An aircraft has two propeller motors, each fixed to a wooden firewall through an adapter. Annual need: 3,000.

Everything is centred on the shaft. The motor is 35 across and has four M3 threads in its base, one pair 19 apart across and one pair 25 apart upright. Its shaft, with an 8 mm circlip on it, stands 3 out of the base. Its three leads, each 4.2 thick, leave backward side by side at the top, centred 19.5 above the shaft's axis, and go on through the firewall. The firewall has four M3 nuts on a 42 circle, at 45° to those pairs, and clearance behind for the motor's screw heads and the shaft.

The motor must come off from the front, with the nacelle closed. It pulls with up to 17 N and twists with 0.4 N·m. In a 10 g landing its 150 g, centred 35 ahead of the base, push sideways. Expect rain and mud.

The motor's threads face backward and the firewall's nuts face forward, so the adapter is screwed to the motor first and then to the firewall. A flat cross does this. A 34 mm disc carries the four motor holes, and four arms, 9 mm wide, reach the 42 mm circle. The outer screw heads clear the motor's side by about 0.6 mm, so a key reaches them from the front.

The 10 g load is 15 N at 35 mm, or 515 N·mm, and puts about 12 N on one arm if it acts along that arm. Thrust adds 4 N. Where an arm leaves the disc, 4 mm inside its screw, that gives 64 N·mm over 6 mm³, or 11 MPa. So 2 mm of 5052 aluminium has ample reserve for knocks.

A 10 mm hole in the middle clears the circlip. The leads pass between the two upper arms, 0.4 mm clear of the disc. The piece is laser-cut, tumbled to take off the burrs, and anodised black against the wet.

The part in OpenSCAD (millimetres):

```openscad
// Motor cross.

$fn = 96;

CORNERS = [[1, 1], [-1, 1], [-1, -1], [1, -1]];
CROSS_T = 2;
CROSS_PCD = 42;
MOTOR_HOLES = [[9.5, 0], [-9.5, 0], [0, 12.5], [0, -12.5]];  // 35 mm outrunner: M3, pairs 19 and 25 apart
CROSS_HOLES = [for (c = CORNERS) c * CROSS_PCD / sqrt(8)];

module slot(length, width) {
    hull()
        for (x = [-length / 2, length / 2])
            translate([x, 0]) circle(d = width);
}

linear_extrude(height = CROSS_T)
    difference() {
        union() {
            circle(r = MOTOR_HOLES[2][1] + 4.5);
            for (angle = [45, 135])
                rotate(angle) slot(CROSS_PCD, 9);
        }
        circle(r = 5);
        for (p = concat(MOTOR_HOLES, CROSS_HOLES))
            translate(p) circle(r = 1.7);
    }
```
